The engine hood of a small crawler is welded from a top and two sides, and tips forward at the nose. This is the top.

x from the track sprocket's axis, z from the ground, mm:

- Rear edge: 8 ahead of a cowl that begins at x 500, crown at 916, leaning 2 degrees.
- Joints with the sides: from 247 off the middle at z 850 (rear) to 222 at x 1457, z 345 (nose).
- The nose runs forward to about x 1580, then back in toward its foot at z 345.
- Filler necks to be reached with the hood shut: 60 diameter at x 715, top at 865; 72 diameter at x 990, top at 835. They slide with the engine when its belts are set, up to 7 back and 15 ahead.
- Engine flywheel, bare under the hood: 370 diameter, centre at x 930, z 495, from 132 to 190 left of the middle. The fuel tank above it ends at 120 left.
- Hinge lugs are welded inside the nose, 82 to 92 off the middle.
- Two head lamps on the nose; leads pass at z 650, 115 off the middle.
- Rain, engine heat, vibration. 200 a year.

The surface bends two ways at once, over the crown and down the nose, so folding cannot make it. I press it in one piece from 1.2 mm DC01, a soft sheet that draws well and can be welded to sides and lugs.

The nose decides how it lies in the press. Its lower part runs back inward, by up to about 20 degrees from the vertical. A stroke straight down would be locked in. With the panel tilted 33 degrees, the foot of the nose still opens by about 13 degrees.

Two openings are cut over the filler necks, 130 × 240 mm and 120 × 260 mm, with 16 mm corners. A hand can turn a cap through them with the hood shut, wherever the engine stands: when it is fully ahead, the 72 mm neck still ends 9 mm short of its opening's front edge, with 94 mm on either side for the fingers. But a whole arm also passes, and beside the tank it reaches the flywheel, whose rim turns about 220 mm below the front opening. ISO 13857 asks for 850 mm behind an opening 120 mm wide. Any opening that lets a hand turn the cap has this fault, so I ask the designer who fits the engine for a fixed guard of 2 mm sheet, bolted to the engine so that it slides with the flywheel. It covers the rim, 5 mm clear of it, and both sides wherever an arm can reach them, with no gap above 4 mm. That makes it 384 mm across, and its top stays about 210 mm below the front opening, so the hood clears it. The engine still lacks that guard, and must not run under this hood without it. Two 14 mm holes pass the lamp leads.

The side edges are trimmed parallel to the middle plane and stop 0.2 mm short of the joint, which leaves an even gap for welding.

The model, in CadQuery:

```python
"""Hood top. As it lies in the press, the stroke along z."""

import math
import cadquery as cq

SKIN = 1.2
SEAM_X, CROWN_Z, COWL_RAKE, SEAM_GAP = 500, 916, 2, 8
NOSE_Z, HOOD_TILT, WELD_GAP = 345, 33, 0.2
HOOD_LINES = {
    "seam": [(517, 247, 850), (690, 247, 840), (860, 246, 826), (1035, 243, 808), (1148, 240, 794), (1290, 232, 770), (1398, 222, 725), (1456, 222, 615), (1484, 222, 508), (1478, 222, 416), (1457, 222, 345)],
    "brow": [(517, 188, 912), (690, 186, 906), (860, 184, 896), (1040, 182, 879), (1166, 180, 863), (1316, 176, 838), (1452, 172, 776), (1516, 172, 634), (1552, 172, 515), (1540, 170, 418), (1515, 168, 345)],
    "crown": [(517, 0, 920), (690, 0, 925), (860, 0, 919), (1042, 0, 903), (1172, 0, 886), (1326, 0, 858), (1470, 0, 790), (1540, 0, 640), (1578, 0, 517), (1564, 0, 418), (1538, 0, 345)],
}
SEAM_WAY = cq.Vector(math.cos(math.radians(COWL_RAKE)), 0, math.sin(math.radians(COWL_RAKE)))
SEAM_PLANE = cq.Plane(cq.Vector(SEAM_X, 0, CROWN_Z) + SEAM_WAY * SEAM_GAP, (0, 1, 0), SEAM_WAY)
NOSE_PLANE = cq.Plane((0, 0, NOSE_Z), (1, 0, 0), (0, 0, 1))
HOOD_OPENINGS = [(715, 130, 240), (990, 120, 260)]  # x, length, width
HEAD_LAMP_LEAD, LEAD_HOLE = (115, 650), 14


def station(line, t):
    """The point at t (0 to 10) of a smooth curve through a character line's stations."""
    p = [cq.Vector(*q) for q in HOOD_LINES[line]]
    p[0] = p[0].projectToPlane(SEAM_PLANE)
    p = [p[0] * 2 - p[1], *p, p[-1] * 2 - p[-2]]
    k = min(int(t), len(p) - 4)
    (a, b, c, d), u = p[k:k + 4], t - k
    return b + ((c - a) * u + (a * 2 - b * 5 + c * 4 - d) * u ** 2 + (b * 3 - a - c * 3 + d) * u ** 3) * 0.5


def blended(corners, shares):
    """Points along a row of corners, each blended over its shares of the two sides."""
    out = [corners[0]]
    for a, b, c, (before, after) in zip(corners, corners[1:], corners[2:], shares):
        start, end = b + (a - b) * before, b + (c - b) * after
        out += [(out[-1] + start) * 0.5, start, (start + b * 2 + end) * 0.25, end]
    return [*out, (out[-1] + corners[-1]) * 0.5, corners[-1]]


def hood_panel():
    """The top of the hood, lofted between its outer face and the skin's depth under it."""
    rows = []
    for t in (k / 3 for k in range(31)):
        half = [station(line, t) for line in ("seam", "brow", "crown")]
        half[0] = half[0] - cq.Vector(0, WELD_GAP, 0)
        rows.append(blended(half + [cq.Vector(p.x, -p.y, p.z) for p in half[1::-1]], [(0.4, 0.2), (0.5, 0.5), (0.2, 0.4)]))
    runs = [0.0]
    for j in range(len(rows[0]) - 1):
        runs.append(runs[-1] + sum((row[j + 1] - row[j]).Length for row in rows))
    runs = [r / runs[-1] for r in runs]
    wires = []
    for i, row in enumerate(rows):
        before, after = rows[max(i - 1, 0)], rows[min(i + 1, len(rows) - 1)]
        rib = cq.Edge.makeSpline(row, parameters=runs)
        inward = [(after[j] - before[j]).cross(rib.tangentAt(r, mode="parameter")).normalized() for j, r in enumerate(runs)]
        for j in (0, -1):
            square = cq.Vector(inward[j].x, 0, inward[j].z)  # welded edges are trimmed along the centre plane
            inward[j] = square * (1 / square.Length ** 2)
        skins = [[p + n * depth for p, n in zip(row, inward)] for depth in (0, SKIN)]
        if i in (0, len(rows) - 1):
            end, ways = NOSE_PLANE if i else SEAM_PLANE, [q - p for p, q in zip(before, after)]
            skins = [[p + way * ((end.origin - p).dot(end.zDir) / way.dot(end.zDir)) for p, way in zip(skin, ways)] for skin in skins]
        wires.append([cq.Wire.assembleEdges([cq.Edge.makeSpline(skin, parameters=runs)]) for skin in skins])
    # only the lofted skin is kept of each loft
    faces = [cq.Solid.makeLoft(list(sections)).Faces()[0] for sections in zip(*wires)]
    rims = [cq.Face.makeRuledSurface(*rim) for rim in zip(*[face.Edges() for face in faces])]
    return cq.Solid.makeSolid(cq.Shell.makeShell(faces + rims))


def on_hood(hood, start, way):
    """Where a line from start first meets the hood, and the skin's normal there."""
    start, way = cq.Vector(*start), cq.Vector(*way)
    inside = cq.Edge.makeLine(start, start + way * 2000).intersect(hood)
    hit = min((v.Center() for v in inside.Vertices()), key=lambda p: (p - start).Length)
    return hit, hood.facesIntersectedByLine(start, way)[0].normalAt(hit).normalized()


def hood_opening(hood, x, length, width):
    """The cutter for an opening in the hood's top, along the press stroke."""
    tilt = math.radians(HOOD_TILT)
    ends = [on_hood(hood, (x + s * length / 2, 0, 1000), (0, 0, -1))[0] for s in (-1, 1)]
    rear, front = [p.x * math.cos(tilt) - p.z * math.sin(tilt) for p in ends]
    return (
        cq.Workplane("XY")
        .moveTo((rear + front) / 2, 0)
        .rect(front - rear, width)
        .extrude(2000)
        .edges("|Z")
        .fillet(16)
    )


hood = hood_panel()
part = cq.Workplane(obj=hood)

# lamp leads, square to the skin
p, normal = on_hood(hood, (2000, *HEAD_LAMP_LEAD), (-1, 0, 0))
for s in (-1, 1):
    at, way = cq.Vector(p.x, s * p.y, p.z), cq.Vector(normal.x, s * normal.y, normal.z)
    part = part.cut(cq.Workplane(obj=cq.Solid.makeCylinder(LEAD_HOLE / 2, 10, at - way * 5, way)))

part = part.rotate((0, 0, 0), (0, 1, 0), -HOOD_TILT)
for sizes in HOOD_OPENINGS:
    part = part.cut(hood_opening(hood, *sizes))

result = part
```
